A motor beside a robot's forearm axis drives a hollow reducer through one pair of gears. This is the gear on the reducer. Datum: the end face of the reducer's input, z = 0, with +z away from the reducer.

- Input: 38 mm outside diameter, 22 mm bore, six M3 threads on a 30 mm circle, 5 mm deep.
- A 20 mm cable tube, which turns slowly with the forearm, runs through the middle.
- Pinion: module 1, 62 teeth, 20° pressure angle, 65 mm from the axis, teeth from z = 0 to 5.
- Room: 76 mm bore; a cover at z = 16.
- Torque 1.4 N m at peak, speed 3,750 rev/min, with frequent reversals, so inertia matters.
- Runs in grease.
- Production: 300 a year.

Centre distance and pinion fix the teeth: 2 × 65 − 62 = 68 at module 1. What remains is to make the wheel light and true.

The tooth load is small: 1.4 N m / 34 mm = 41 N, or about 20 MPa at the root of a 5 mm wide tooth. So the face stays at 5 mm. The middle is dished to a 2 mm web, inside a rim 2.75 mm thick below the teeth. That removes mass where the speed is high.

A 2 mm collar fits over the input's 38 mm diameter and centres the wheel. Six M3 screws pass the web, and their 3 mm heads end level with the rim. The 22 mm bore clears the cable tube by 1 mm.

The gear is turned, drilled and hobbed from heat-treated 42CrMo4 bar, which suits fast reversing teeth. The teeth are cut 0.08 mm thin for backlash.

The part in build123d (millimetres):

```python
"""Roll gear."""

import math
from collections import namedtuple
from build123d import *

LEAD_IN = 0.5
RAMP_L, RAMP_ANGLE = 2, 30  # lead-in of a bore that an O-ring enters
RAMP_W = RAMP_L * math.tan(math.radians(RAMP_ANGLE))
PITCH = {3: 0.5, 4: 0.7, 5: 0.8, 6: 1, 8: 1.25, 10: 1.5, 12: 1.75, 16: 2}
CLEAR = {3: 3.4, 4: 4.5, 5: 5.5, 6: 6.6, 8: 9, 10: 11, 16: 18}
HERE = Location()


def lift(place, z, turn=0):
    return place * Pos(0, 0, z) * Rot(Z=turn)


def lifted(places, z):
    return [lift(place, z) for place in places]


def ring(place, pcd, count, start=0):
    return [place * Rot(Z=start + 360 * k / count) * Pos(pcd / 2, 0) for k in range(count)]


def polar(radius, angle):
    return radius * math.cos(math.radians(angle)), radius * math.sin(math.radians(angle))


Cut = namedtuple("Cut", "kind name places size depth above core ramp", defaults=(0, 0, 0, False))


def drilled(name, places, d, depth, above=0):
    return Cut("drill", name, places, d, depth, above)


def pilot(cut):
    """Diameter and depth of the drill that opens a hole."""
    if cut.kind == "tap":
        return round(cut.size - PITCH[cut.size], 2), cut.depth + 2 * PITCH[cut.size]
    return round(cut.size - 0.2, 1) if cut.kind == "ream" else cut.size, cut.depth


J4_INPUT_D = 38
J4_INPUT_PCD = 30
GEAR_MODULE = 1
WHEEL_TEETH = 68
GEAR_W = 5
BACKLASH = 0.08


def outline(points, place=HERE):
    """A polygon; a third number rounds that corner."""
    clockwise = sum(a[0] * b[1] - a[1] * b[0] for a, b in zip(points, [*points[1:], points[0]])) < 0
    face = Face(Wire.make_polygon([(p[0], p[1], 0) for p in points[::-1 if clockwise else 1]]))
    for x, y, radius in (p for p in points if len(p) > 2 and p[2]):
        face = face.fillet_2d(radius, [face.vertices().sort_by_distance((x, y, 0))[0]])
    return place * face


def oblong(wide, high, corner=0, place=HERE):
    return outline([(x * wide / 2, y * high / 2, corner) for x, y in ((1, 1), (-1, 1), (-1, -1), (1, -1))], place)


def spin(profile, place=HERE, mode=Mode.ADD):
    """Revolves a half section (r, z) about the z of place."""
    revolve(outline(profile, place * Rot(X=90)), Axis(place.position, Plane(place).z_dir), mode=mode)


def stepped(*steps):
    """One side of a half section from (diameter, from, to)."""
    return [(d / 2, z) for d, *ends in steps for z in ends]


def cutter(cut):
    """What one place of a machining row takes away."""
    if cut.kind in ("face", "pocket"):
        return Solid.extrude(oblong(*cut.size, Pos(0, 0, -cut.depth)), (0, 0, cut.depth + cut.above))
    r = cut.size / 2
    wide, long = (RAMP_W, RAMP_L) if cut.ramp else (LEAD_IN, LEAD_IN)
    wall = [(r + wide, 0), (r, -long), (r, -cut.depth)] if cut.kind == "seat" else [(r, cut.above), (r, -cut.depth)]
    tip = -cut.depth
    if cut.kind in ("drill", "tap"):
        d, depth = pilot(cut)
        wall += stepped((d, -cut.depth, -depth)) if cut.kind != "drill" else []
        tip = -depth - d / 2 * math.tan(math.radians(20))
    return Solid.revolve(outline([(0, cut.above), *wall, (0, tip)], Rot(X=90)), 360, Axis.Z)


def machine(cuts):
    """Cuts a machining table out of the part that is being built."""
    add([place * tool for cut in cuts for tool in [cutter(cut)] for place in cut.places], mode=Mode.SUBTRACT)


def spur_gear(teeth):
    """Involute outline, 20 degrees, with a tooth on +x."""
    pitch = GEAR_MODULE * teeth / 2
    involute = lambda r: math.degrees(math.tan(a := math.acos(pitch * math.cos(math.radians(20)) / r)) - a)
    half = lambda r: 90 / teeth - math.degrees(BACKLASH / 2 / pitch) + involute(pitch) - involute(r)
    radii, edges = (pitch - 1.25 * GEAR_MODULE, pitch, pitch + GEAR_MODULE), []
    for k in range(teeth):
        rising, falling = [[polar(r, 360 * k / teeth + side * half(r)) for r in radii] for side in (-1, 1)]
        edges += [Edge.make_three_point_arc(*rising), Edge.make_line(rising[2], falling[2]), Edge.make_three_point_arc(*falling[::-1]),
                  Edge.make_line(falling[0], polar(radii[0], 360 * (k + 1) / teeth - half(radii[0])))]
    return Face(Wire(edges))


def through(name, places, d, t):
    return drilled(name, lifted(places, t), d, t + 0.2)


Turned = namedtuple("Turned", "outside inside edge ramp", defaults=((), LEAD_IN, False))
GEAR_WEB = 2
WHEEL = Turned([(42, -2, 0), (GEAR_MODULE * (WHEEL_TEETH + 2), 0, GEAR_W)], [(J4_INPUT_D, -2, 0), (22, 0, GEAR_WEB), (60, GEAR_WEB, GEAR_W)], 0.3)
WHEEL_CUTS = [through("screws", ring(HERE, J4_INPUT_PCD, 6), CLEAR[3], GEAR_WEB)]


def contour(steps, edge, inside=False, ramp=False):
    """(r, z) along a row of steps, with every free corner chamfered; a bore may begin with an O-ring's ramp."""
    sign, points = -1 if inside else 1, []
    for k, (d, z0, z1) in enumerate(steps):
        rises = k == 0 or sign * (d - steps[k - 1][0]) > 2.2 * edge
        falls = k == len(steps) - 1 or sign * (d - steps[k + 1][0]) > 2.2 * edge
        points += [(d / 2 - sign * edge, z0), (d / 2, z0 + edge)] if rises else [(d / 2, z0)]
        points += [(d / 2, z1 - edge), (d / 2 - sign * edge, z1)] if falls else [(d / 2, z1)]
    if ramp:
        d, z0, _ = steps[0]
        points[:2] = (d / 2 + RAMP_W, z0), (d / 2, z0 + RAMP_L)
    return points


def turn(piece):
    outside = contour(piece.outside, piece.edge)
    inside = contour(piece.inside, piece.edge, True, piece.ramp) or [(0, outside[0][1]), (0, outside[-1][1])]
    spin(outside + inside[::-1])


with BuildPart() as wheel:
    turn(WHEEL)
    machine(WHEEL_CUTS)
    extrude(spur_gear(WHEEL_TEETH), GEAR_W, both=True, mode=Mode.INTERSECT)

result = wheel.part
```
